Each end of a laser cutter's travelling bridge has a flat housing wall, 525 mm wide and 293 mm high, that needs a closed outer cap. Two posts of 16 mm diameter, standing 30 mm out from the wall, hold it from behind; they are 177.5 mm to either side of the wall's middle and 150 mm above its lower edge. They are welded to the cap, and M5 screws from inside the wall hold them. Two more M5 screws, 18 mm above the lower edge, have their heads on the wall's outside, and these must stay free. The narrow face toward the operator carries a coloured strip 20 mm wide and 208 mm high, centred 152 mm above the lower edge. The bridge moves at 1 m/s, so no tool may stay lying on the cap. Both ends together make 300 a year.

One shape should serve both ends, so the cap is symmetrical about its middle: turned half round, it fits the other wall, and either narrow face can carry the strip. It is a shallow box of 2 mm DC01, laser cut, folded and powder coated.

The depth is 32 mm, which is the 30 mm post plus the sheet. The posts are welded to the inside of the broad face before coating, so none of their screws shows from outside. The narrow faces are then deep enough for the 20 mm strip.

The box covers the wall's full width and runs from 30 to 284 mm in height. Its top falls 24 mm over about 30 mm, a slope of 38°, on which a steel tool does not stay. The outer face of this slope ends 1.5 mm off the wall and its inner corner 0.3 mm; the other edges meet the wall.

CAD program (FreeCAD, mm):

```python
"""End cap. x counts outward from the wall's face and z upward from its lower edge; the wall's middle is at y = 147.5."""

import math
import FreeCAD as App
import Part
from FreeCAD import Vector

SHEET = 2
HOUSING_Y = (-115, 410)
CAP_DEPTH = 32
CAP_Z = (30, 284)
CAP_BEVEL = 24

BEND = 2 * SHEET  # outer radius
SEAM = SHEET + 0.2  # from a sharp corner to the sheet's edge at an open seam


def plate(points, thickness):
    """A flat panel from the corners of its outer surface and the vector through the sheet."""
    return Part.Face(Part.makePolygon(points + points[:1])).extrude(thickness)


def bend(p, q, angle):
    """The bend along the front panel's edge from p to q."""
    through = Vector(-SHEET, 0, 0)
    section = Part.Face(Part.makePolygon([p, q, q + through, p + through, p]))
    return section.revolve(p - Vector(BEND, 0, 0), q - p, angle)


(y0, y1), (z0, z1), d = HOUSING_Y, CAP_Z, CAP_DEPTH
slope = math.atan2(d - 1.5, CAP_BEVEL)
normal = Vector(math.cos(slope), 0, math.sin(slope))
setback = BEND * math.tan(slope / 2)

# Front panel and the bends around it
low, high = z0 + BEND, z1 - CAP_BEVEL - setback
corners = [Vector(d, y0 + BEND, low), Vector(d, y1 - BEND, low), Vector(d, y1 - BEND, high), Vector(d, y0 + BEND, high)]
front = plate(corners, Vector(-SHEET, 0, 0))
angles = [90, 90, math.degrees(slope), 90]
walls = [bend(p, q, angle) for p, q, angle in zip(corners, corners[1:] + corners[:1], angles)]

# Bottom panel
walls.append(Part.makeBox(d - BEND, y1 - y0 - 2 * SEAM, SHEET, Vector(0, y0 + SEAM, z0)))

# Bevelled panel
x, z = d - setback * math.sin(slope), z1 - CAP_BEVEL + setback * math.cos(slope)
walls.append(plate([Vector(x, y0 + SEAM, z), Vector(x, y1 - SEAM, z),
                    Vector(1.5, y1 - SEAM, z1), Vector(1.5, y0 + SEAM, z1)], normal * -SHEET))

# End panels, their tops parallel to the bevel
top = z1 - CAP_BEVEL - SEAM / math.sin(slope)
for y, t in ((y0, SHEET), (y1, -SHEET)):
    walls.append(plate([Vector(0, y, z0 + SEAM), Vector(d - BEND, y, z0 + SEAM),
                        Vector(d - BEND, y, top + BEND / math.tan(slope)),
                        Vector(0, y, top + d / math.tan(slope))], Vector(0, t, 0)))

result = front.multiFuse(walls).removeSplitter()
Part.show(result)
```
